In our crawler's track drive, a small bevel pinion pushes back toward its motor with up to 95 N while turning at 57 rpm. Design the piece that takes this thrust.

Measure along the pinion's axis from the motor flange's flat aluminium face. That face has an 11.97 mm bore in its middle, where the shank's smaller needle bearing, an HK0808, ends 0.5 mm below the face. A needle bearing's steel cup, 14 mm outside and 10 mm inside, faces it at 3.0 mm. Between them the surrounding bore is 13.97 mm. The pinion's ground shank is 8 mm here and steps up to 10 mm at the cup. Your piece turns with the shank and must also stop the pinion from moving forward. Allow 0.1 mm of end float in total. The space is greased and sealed. We need 200 a year.

The thrust has to pass from a turning shank to a standing aluminium face, so I use a plain ring of phosphor bronze. In grease and at this low speed it would run well on hard steel, but bare 6061-T6, the flange's metal, is softer than the bronze: it would gall and wear, and let the pinion back out of mesh. So I ask the flange's designer to have its face hard-anodised 0.05 mm thick, with its bore and all the rest masked, as the layer would add 0.05 mm to the diameter of a spigot that has only 0.04 mm of air in its case, and lapped back to size, which leaves about 0.025 mm of the hard layer and keeps the 3.0 mm gap.

The gap is 3.0 mm and the float 0.1, which makes the ring 2.9 mm thick. Its bore is 7.97 mm, a press fit on the 8 mm shank against the step. The outside is 13.8 mm, as large as the 13.97 mm bore allows with some air. That matters, because the flange's own bore leaves only a narrow land: between 11.97 mm and the ring's chamfer there are 33 mm², so 95 N gives 2.9 MPa.

It is turned from bar. Bore and one running face are cut in one chucking, which keeps that face square to the shank; the other is faced in a collet. The chamfers are only 0.1 mm outside, to save the land, and 0.2 mm in the bore.

CAD program (build123d, mm):

```python
"""Thrust ring. Pressed against the pinion's shoulder, it runs between the motor flange and the larger needle bearing's cup."""

import math
from build123d import *

NEEDLES = {"HK0808": (8, 12, 8), "HK1010": (10, 14, 10)}  # DIN 618 drawn cups
FLANGE_REAR = 103  # the flange's face, to be hard-anodised and lapped back to this size
NEEDLE_Y = {"HK0808": 94.5, "HK1010": 106}
THRUST_D = 13.8
THRUST_PLAY = 0.05
THRUST_T = NEEDLE_Y["HK1010"] - FLANGE_REAR - 2 * THRUST_PLAY


def chamfered(profile):
    """A turned profile's corners (r, z) or (r, z, chamfer) as plain points."""
    points = []
    for k, c in enumerate(profile):
        near = [profile[k - 1], profile[(k + 1) % len(profile)]] if len(c) > 2 else []
        points += [tuple(round(c[i] + (n[i] - c[i]) * c[2] / math.dist(n[:2], c[:2]), 4) for i in (0, 1)) for n in near] or [c]
    return points


def section(profile):
    """The half section that revolves about Z."""
    return Face(Wire.make_polygon([(r, 0, z) for r, z in chamfered(profile)]))


def thrust_ring_profile():
    bore = NEEDLES["HK0808"][0] / 2 - 0.015
    return [(bore, 0, 0.2), (THRUST_D / 2, 0, 0.1), (THRUST_D / 2, THRUST_T, 0.1), (bore, THRUST_T, 0.2)]


with BuildPart() as ring:
    revolve(section(thrust_ring_profile()), Axis.Z)

result = ring.part
```
